On a vacuum gripper, a round steel bar, 30 mm across, carries two suction cups. Your piece fixes the middle of that bar to a box, and the fitter must be able to slide and turn the bar when the panel type changes.

Put the origin on the bar's axis, which stands upright and parallel to the box's flat side, 22 mm away from it. The box takes two M8 bolts, 40 mm apart in height and 25 mm behind the axis. The cups face forward, and the panel lies some 110 mm in front.

With the panel upright and gripped off centre, up to 272 N acts along the bar and 30 N m tries to tip it. Along the bar there are 130 mm free each way. 300 a year, indoors.

The bar has to be released and set again often, without marking it, so I use a split clamp: a block of 6061-T6, milled, bored and anodised.

The bore is 30.1 mm. A 2 mm slit opens it toward the front, and two M6 screws, 32 mm apart, close it. Even 2 kN on the bar from each screw gives 2 x 4,000 x 0.1 = 800 N of grip against 272 N.

At 70 mm tall, the block holds the bar over more than twice its diameter and leaves metal above and below the two M8 holes. Those sit 25 mm behind the axis, so the 272 N adds 6.8 N m to the 30 N m. Over 40 mm, 36.8 N m makes 920 N on each bolt, and with its 136 N share of the 272 N, at right angles, 930 N. They lie behind the bore, in the uncut part, so loosening the bar does not loosen the block. It is 44 mm wide, which puts the axis 22 mm from the box.

The model, in FreeCAD:

```python
"""Centre clamp."""

import FreeCAD as App
import Part
from FreeCAD import Vector

CLEAR = {5: 5.5, 6: 6.6, 8: 9, 10: 11, 12: 13.5, 16: 17.5}
CLAMP_W = 44
CLAMP_FRONT = 32
CLAMP_BACK = 36
CENTRE_H = 70
SLIT = 2
CLAMP_HOLE_Y, CENTRE_PITCH, PINCH_Y, PINCH_PITCH = 25, 40, -23, 32
BAR_D = 30
CLAMP_PLAY = 0.1
CLAMP_BORE = BAR_D + CLAMP_PLAY
X = Vector(1, 0, 0)
SIDES = (1, -1)


def drilled(blank, holes):
    """The blank with holes (mouth, direction, diameter, depth)."""
    for mouth, way, d, depth in holes:
        blank = blank.cut(Part.makeCylinder(d / 2, depth, Vector(*mouth), way))
    return blank


def block(x0, x1, y0, y1, z0, z1):
    return Part.makeBox(x1 - x0, y1 - y0, z1 - z0, Vector(x0, y0, z0))


def pinch_holes(width, y, z):
    """A pinch screw along x: clear up to the slit, tapped beyond it."""
    return [((width / 2, y, z), -X, CLEAR[6], width / 2), ((width / 2, y, z), -X, 6, width)]


PINCH_HOLES = [hole for s in SIDES for hole in pinch_holes(CLAMP_W, PINCH_Y, s * PINCH_PITCH / 2)]
CENTRE_HOLES = [((CLAMP_W / 2, CLAMP_HOLE_Y, s * CENTRE_PITCH / 2), -X, CLEAR[8], CLAMP_W) for s in SIDES]
height = CENTRE_H
holes = CENTRE_HOLES

part = block(-CLAMP_W / 2, CLAMP_W / 2, -CLAMP_FRONT, CLAMP_BACK, -height / 2, height / 2)
part = part.cut(Part.makeCylinder(CLAMP_BORE / 2, height, Vector(0, 0, -height / 2)))
part = part.cut(block(-SLIT / 2, SLIT / 2, -CLAMP_FRONT, 0, -height / 2, height / 2))

result = drilled(part, [*holes, *PINCH_HOLES])
Part.show(result)
```
